Two drawers open through the rear of a robot's round cabin. Design the fixed frame around them.

Datum: floor level on the cabin's axis, y rearward.
- Skin: turned, its profile an arc through radius 235 at 287 high, 217 at 630 and 225 at 895.
- The drawer faces together fill half-widths of 148 at 345 high, 133 at 540 and 153 at 860; in the middle they reach from 336 to 845. The corners, given here as if sharp, are rounded to a radius of 13.
- Side shells: their edges run at x ±184 at 287 high and ±160 at 530, and meet in an arch 862 high at y 0. They can lap behind this part.
- A front shell meets it at y 0 above the arches. A cap sits on a plane 885 high on the axis, falling 2.5 degrees rearward.
- Cabin floor: top face 294 high, M4 threads at (±40, 207), reached through the opening.
- Upper deck: flange face at y 200, holes at x ±40, 864 high, 3.9 mm tapping screws from inside.
- No screws in view. 2,000 a year.

What remains between drawers and side shells is slender: about 30 mm of skin on each side at the narrowest. A plain strip of that width would bend easily. A raised bead, 4 mm high, therefore runs round the opening. The 3 mm wall follows it on the inside, so each upright becomes a shallow channel, which is stiffer in bending. Against twist an open channel gains almost nothing; there the upright depends on the head and foot of the frame, which hold its ends. The bead also frames the drawers.

The part is one ABS moulding, drawn rearward and painted. The plastic enters through three runners in the opening, which are routed away afterward.

Only four screws hold it. Two bosses at the top reach inward to the deck's flange. At the foot, two lugs 18 mm wide and 2.5 mm thick lie on the cabin floor and are screwed down through the opening. Their holes lie across the mould's draw, so they are drilled after moulding. The long sides have no screws; the side shells lap behind them and back them up against knocks.

The opening is 2 mm larger than the drawer faces all round.

CAD program (FreeCAD, mm):

```python
"""Door surround."""

import math
import FreeCAD as App
import Part
from FreeCAD import Vector

WALL = 3
SEAM = 0.6
DRAFT, FINE_DRAFT = 1, 0.6
FAR = 300
CABIN_Z, CABIN_R = 287, 235
WAIST_Z, WAIST_R = 630, 217
SHOULDER_Z = 895
SHOULDER_R = 225
CAP_BAND, CAP_SEAM_TILT = 10, 2.5
TOP_Z = 940
ARCH_Z = 862
ARCH_GAP = 1.6
FRONT_SEAM = ((154, CABIN_Z), (138, 470))
REAR_SEAM = ((184, CABIN_Z), (160, 530))
DOOR_FOOT, DOOR_WAIST, DOOR_HEAD = (149, 345), (134, 540), (154, 860)
DOOR_LOW_Z = 335
DOOR_HIGH_Z = 846
DOOR_CORNER_R, DOOR_GAP = 14, 2
BEAD = ((-1.5, -1.5), (3, 2.2), (8.5, 4), (14.5, 2.4), (20.5, -1.5))  # distance from the door's edge, height
CLEAR = {3: 3.4, 4: 4.5, 5: 5.5, 6: 6.6, 8: 9, 10: 11}  # ISO 273, medium
BOSS_D, BOSS_HOLE = 8.4, 3.2
TAB_W, TAB_T = 18, 2.5
SILL_SCREW = (40, 207)
REAR_BOSS = (40, 200)
HIGH_BOSS_Z = 864
PAN_Z = 291
PAN_T = 3
PAN_TOP = PAN_Z + PAN_T
SIDES = (-1, 1)


def slope(degrees):
    return math.tan(math.radians(degrees))


def pair(x, y):
    return [(sx * x, y) for sx in SIDES]


def spline(points):
    curve = Part.BSplineCurve()
    curve.interpolate(Points=points, Parameters=[float(k) for k in range(len(points))])
    return curve.toShape()


def drafted(outline, start, move, draft, grow=0):
    """outline(grow) drawn at start and swept along move; draft widens it."""
    ends = ((start, grow), (start + move, grow + move.Length * slope(draft)))
    return Part.makeLoft([Part.Wire(outline(g)).translated(p) for p, g in ends], True, True)


def oblong(width, height, radius, at):
    """An upright rounded rectangle, as an outline that can grow."""
    def outline(grow):
        arcs = []
        for turn, sx, sz in ((-90, 1, -1), (0, 1, 1), (90, -1, 1), (180, -1, -1)):
            centre = Vector(at[0] + sx * (width / 2 - radius), 0, at[1] + sz * (height / 2 - radius))
            angles = [math.radians(turn + a) for a in (0, 45, 90)]
            arcs.append(Part.Arc(*[centre + Vector(math.cos(a), 0, math.sin(a)) * (radius + grow) for a in angles]))
        edges = []
        for arc, following in zip(arcs, arcs[1:] + arcs[:1]):
            edges += [arc.toShape(), Part.makeLine(arc.EndPoint, following.StartPoint)]
        return edges
    return outline


def on_arc(points, z):
    """The first coordinate at height z of the arc through three points."""
    a, b, c = (complex(*p) for p in points)
    w = (c - a) / (b - a)
    centre = a + (b - a) * (w - abs(w) ** 2) / (w - w.conjugate())
    return centre.real + math.copysign(math.sqrt(abs(a - centre) ** 2 - (z - centre.imag) ** 2), b.real - centre.real)


def cabin_r(z):
    return on_arc(((CABIN_R, CABIN_Z), (WAIST_R, WAIST_Z), (SHOULDER_R, SHOULDER_Z)), z)


def cabin_depth(x, z, inset=0):
    return math.sqrt((cabin_r(z) - inset) ** 2 - x ** 2)


def cabin_body(inset):
    """The waisted drum. The outer one has a bevelled hem; inner ones run past it."""
    low, high = CABIN_Z - 10 * bool(inset) - inset, TOP_Z + inset
    flank = [Vector(cabin_r(z) - inset, 0, z) for z in (low, WAIST_Z, high)]
    rest = Part.makePolygon([flank[2], Vector(0, 0, high), Vector(0, 0, low + 1), flank[0] + Vector(-8, 0, 1), flank[0]])
    profile = Part.Face(Part.Wire([Part.Arc(*flank).toShape()] + rest.Edges))
    return profile.revolve(Vector(0, 0, 0), Vector(0, 0, 1), 360)


def arch_outline(grow):
    """The left side shell's edge, seen from the side."""
    line = []
    for step in range(-12, 13):
        z = ARCH_Z - (step / 12) ** 2 * (ARCH_Z - CABIN_Z + 6)
        seam = (*(FRONT_SEAM if step < 0 else REAR_SEAM), (cabin_r(ARCH_Z), ARCH_Z))
        line.append(Vector(0, math.copysign(cabin_depth(on_arc(seam, z), z), step) if step else 0, z))
    ways = [(line[min(k + 1, 24)] - line[max(k - 1, 0)]).normalize() for k in range(25)]
    points = [p + Vector(0, -w.z, w.y) * grow for p, w in zip(line, ways)]
    return [spline(points), Part.makeLine(points[-1], points[0])]


def arch(side, grow):
    """The room of a side shell; it narrows outward, and is true to size at x ±180."""
    return drafted(arch_outline, Vector(side * 110, 0, 0), Vector(side * 180, 0, 0), -DRAFT, grow + 70 * slope(DRAFT))


def door_outline(grow):
    """The door's edge with its rounded corners, as eight arcs."""
    foot, waist, head = [Vector(x, 0, z) for x, z in (DOOR_FOOT, DOOR_WAIST, DOOR_HEAD)]
    flank = Part.Circle(foot, waist, head)
    low = Part.Circle(foot, Vector(0, 0, DOOR_LOW_Z), Vector(-foot.x, 0, foot.z))
    high = Part.Circle(head, Vector(0, 0, DOOR_HIGH_Z), Vector(-head.x, 0, head.z))

    def corner(edge, bulge):
        """Three points round a corner, from the low or high edge to the flank; bulge is -1 for a hollow edge."""
        a, b = flank.Center, edge.Center
        ra, rb = flank.Radius + DOOR_CORNER_R, edge.Radius - bulge * DOOR_CORNER_R
        d = b - a
        t = (ra ** 2 - rb ** 2 + d.Length ** 2) / (2 * d.Length ** 2)
        h = math.sqrt((ra / d.Length) ** 2 - t ** 2)
        centre = a + d * t + Vector(-d.z, 0, d.x) * h
        to_edge = (centre - b).normalize() * bulge
        to_flank = (a - centre).normalize()
        between = (to_edge + to_flank).normalize()
        return [centre + way * (DOOR_CORNER_R + grow) for way in (to_edge, between, to_flank)]

    right = corner(low, 1) + [waist + (flank.Center - waist).normalize() * grow] + corner(high, -1)[::-1]
    left = [Vector(-p.x, 0, p.z) for p in reversed(right)]
    loop = right + [Vector(0, 0, DOOR_HIGH_Z + grow)] + left + [Vector(0, 0, DOOR_LOW_Z - grow)] + right[:1]
    return [Part.Arc(*loop[k:k + 3]).toShape() for k in range(0, 16, 2)]


def doorway(grow):
    return drafted(door_outline, Vector(0, 130, 0), Vector(0, 120, 0), -DRAFT, grow + 60 * slope(DRAFT))


def bead(inset):
    """The raised frame round the two fronts."""
    loops = []
    for distance, height in BEAD:
        runs = [edge.discretize(9) for edge in door_outline(distance)]
        loops.append(Part.Wire([spline([Vector(p.x, cabin_depth(p.x, p.z, inset - height), p.z) for p in run])
                                for run in runs]))
    front = Part.makeLoft(loops, False, False, False, 8)
    back = Part.makeLoft([loops[-1], loops[0]], False, True)
    skin = Part.makeCompound(front.Faces + back.Faces)
    skin.sewShape()
    solid = Part.makeSolid(skin.Shells[0])
    if not solid.isValid():
        solid.fix(1e-6, 1e-6, 1e-3)
    return solid


def shell_bosses(seats):
    """Screw bosses that run back from their seats into the cabin's skin, and their pilot holes"""
    way = Vector(0, 1, 0)
    posts, pilots = [], []
    for seat in seats:
        posts.append(Part.makeCone(BOSS_D / 2, BOSS_D / 2 + 40 * slope(FINE_DRAFT), 40, seat, way))
        depth = cabin_depth(abs(seat.x) + BOSS_HOLE / 2, seat.z, WALL) - seat.y - 0.3
        pilots.append(Part.makeCone(BOSS_HOLE / 2, BOSS_HOLE / 2 - depth * slope(FINE_DRAFT), depth, seat, way))
    return posts, pilots


REAR_SEATS = [Vector(x, y, HIGH_BOSS_Z) for x, y in pair(*REAR_BOSS)]


def trim_main_shell(shape):
    half = Part.makeBox(2 * FAR, FAR - 10 - SEAM / 2, 4 * FAR + 10, Vector(-FAR, SEAM / 2, -10))
    tilt = math.radians(CAP_SEAM_TILT)
    normal = Vector(0, math.sin(tilt), math.cos(tilt))
    above = Part.makeCylinder(2 * FAR, FAR, Vector(0, 0, SHOULDER_Z - CAP_BAND) - normal * SEAM, normal)
    return shape.common(half).cut([above] + [arch(side, ARCH_GAP / 2) for side in SIDES])


drilled = True

posts, pilots = shell_bosses(REAR_SEATS)
part = trim_main_shell(cabin_body(0).fuse(bead(0)))
part = part.cut(doorway(DOOR_GAP / 2))
# Two lugs lie on the cabin floor, and are screwed down through the doorway
lugs = [drafted(oblong(TAB_W, TAB_T, 0.5, (x, PAN_TOP + TAB_T / 2)), Vector(0, y - 7, 0), Vector(0, 40, 0),
                FINE_DRAFT, -14 * slope(FINE_DRAFT))
        for x, y in pair(*SILL_SCREW)]
part = part.cut(cabin_body(WALL).fuse(bead(WALL)).cut(posts + lugs))
part = part.cut(pilots)
if drilled:
    part = part.cut([Part.makeCylinder(CLEAR[5] / 2, 2 * TAB_T, Vector(x, y, PAN_TOP - 1)) for x, y in pair(*SILL_SCREW)])

result = part
Part.show(result)
```
